At the right-hand end of a hob's gas manifold the fitter needs a port to measure pressure. The same piece has to close that end of the pipe.

The manifold is 304 pipe, 21.3 mm outside and 15.7 mm inside, cut square. The port is shut by a taper plug with an R1/8 thread, 8 mm long, which has a 5 mm hexagon socket and is made up with gas compound. Its axis is the pipe's. There is 20 mm of room beyond the pipe's end, and the key comes in from the side once the hob's front is off.

Gas pressure is only 2.7 kPa, but the joint must stay tight outdoors for the life of the product. One per hob, 2,000 a year.

Pipe of 15.7 mm bore is too wide for an R1/8 plug, so the boss has to step down and carry the thread. I saw it from 304 round bar, 19.05 mm in diameter and 12 mm long.

The diameter suits the weld. It covers the pipe's bore by 1.7 mm all round and leaves a 1.1 mm ledge on the pipe's end for the bead. Over the thread there is still 4.7 mm of wall, which resists the wedging of the taper plug.

The length gives the 8 mm plug its full thread, with 4 mm to spare toward the weld.

The port is drilled and tapped Rp1/8 only after the boss is welded on, because welding heat could pull a finished thread out of round.

The model, in CadQuery:

```python
"""Test boss."""

import cadquery as cq

BOSS = 19.05
BOSS_L = 12
EIGHTH = 9.728

result = cq.Workplane("XY").circle(BOSS / 2).circle(EIGHTH / 2).extrude(BOSS_L)
```
